Two thin leads run from a temperature sensor in a motor's winding to a socket behind the brake. They need a fixed way past the spinning armature.

- Starts on the rear face of the connection board, 44.3 mm from the motor's axis; the lowest 1.6 mm are set in epoxy.
- Room beside it: brake out to radius 40, housing and rear shield from radius 49.
- The rear shield's floor lies 35.1 to 39.6 mm behind the board, with an opening 7.5 mm square. The socket must sit just beyond it.
- The socket has a round tail 3.94 mm across and 3 long, to be glued in.
- Leads: two, 1 mm each over their insulation.
- Resin and winding reach 155 °C.

A straight piece of tube is enough, and it needs no tool. PPSU is chosen for the 155 °C at its foot.

The bore is 4 mm. It takes the socket's 3.94 mm tail with a film of glue, and both 1 mm leads pass side by side. A wall of 1 mm makes it 6 mm outside. At 44.3 mm from the axis that leaves 1.3 mm to the brake and 1.7 mm to the parts outside it, and 0.7 mm on each side in the shield's opening.

The cut length is 40 mm. The end then stands 0.4 mm behind the shield's floor, so the socket comes through by itself when the shield is put on, and no lead has to be fished out.

The model, in FreeCAD:

```python
"""Sensor tube."""

import FreeCAD as App
import Part
from FreeCAD import Vector

DUCT_L = 40
SENSOR_TUBE = (4, 6)


def ring(inner, outer, z0, z1):
    start = Vector(0, 0, z0)
    return Part.makeCylinder(outer / 2, z1 - z0, start).cut(Part.makeCylinder(inner / 2, z1 - z0, start))


def make_sensor_tube():
    """Keeps the sensor's leads off the brake's armature, and carries their socket through the rear shield's floor.

    About its own Z, which points to the motor's rear; z = 0 is the connection board's rear face.
    """
    return ring(*SENSOR_TUBE, 0, DUCT_L)


result = make_sensor_tube()
Part.show(result)
```
